A small thyristor module charges the capacitors in a forklift's motor controller. Its cathode terminal has to be connected to the live aluminium block on which the module stands.

Measured from the cathode screw's axis, with x pointing out over the module's near end:
- Cathode terminal: flat, 12 mm above the block, M4 screw
- Block: M4 screw at x 23
- Module body: ends at x 11.5 and is 9.5 mm high
- Next terminal beside it: its screw's head starts 8.7 mm to the side
- Another stud device limits the length to x 30
- Both screws have spring washers 7.6 mm across and are driven from above
- Current: 30 A rms in pulses
- Closed compartment, air up to 50 °C, no seals
- Room: 12 mm wide, from x -7 to 30
- 1,500 a year

This is a step down of 12 mm between two M4 screws, so a strip bent twice is enough. Copper 1.5 mm thick and 10 mm wide has 15 mm², which carries 30 A at 2 A/mm². The width leaves 3.7 mm to the next terminal's screw.

The upright leg stands at x 13, where its inner face clears the module's end by 0.75 mm. On the block side, the flat foot begins at x 15.25, after a bend with 1.5 mm inside radius. The spring washer there reaches in only to x 19.2, so it lies fully on flat metal. Both holes are 4.5 mm, and 5 mm of strip lies beyond each hole's centre.

The blank is laser-cut with its holes, since they lie clear of the bends and don't distort. After bending, the link is tinned, because bare copper on aluminium would corrode the joint in a panel without seals.

The model, in CadQuery:

```python
"""Cathode link."""

import cadquery as cq

CLEAR = {4: 4.5, 5: 5.5, 6: 6.6, 8: 9, 10: 11}
MODULE_TOP = 12
CATHODE_W, CATHODE_END, CATHODE_STEP, CATHODE_SPAN = 10, 5, 13, 23
LINK_T = 1.5

inner, outer = LINK_T, 2 * LINK_T  # bend radii
left, right = CATHODE_STEP - LINK_T / 2, CATHODE_STEP + LINK_T / 2

strip = (
    cq.Workplane("XZ")
    .moveTo(-CATHODE_END, 0)
    .lineTo(left - inner, 0)
    .tangentArcPoint((inner, -inner))
    .lineTo(left, outer - MODULE_TOP)
    .tangentArcPoint((outer, -outer))
    .lineTo(CATHODE_SPAN + CATHODE_END, -MODULE_TOP)
    .line(0, LINK_T)
    .lineTo(right + inner, LINK_T - MODULE_TOP)
    .tangentArcPoint((-inner, inner))
    .lineTo(right, LINK_T - outer)
    .tangentArcPoint((-outer, outer))
    .lineTo(-CATHODE_END, LINK_T)
    .close()
    .extrude(CATHODE_W / 2, both=True)
)

link = (
    strip.copyWorkplane(cq.Workplane("XY", origin=(0, 0, LINK_T)))
    .pushPoints([(0, 0), (CATHODE_SPAN, 0)])
    .hole(CLEAR[4])
)

result = link
```
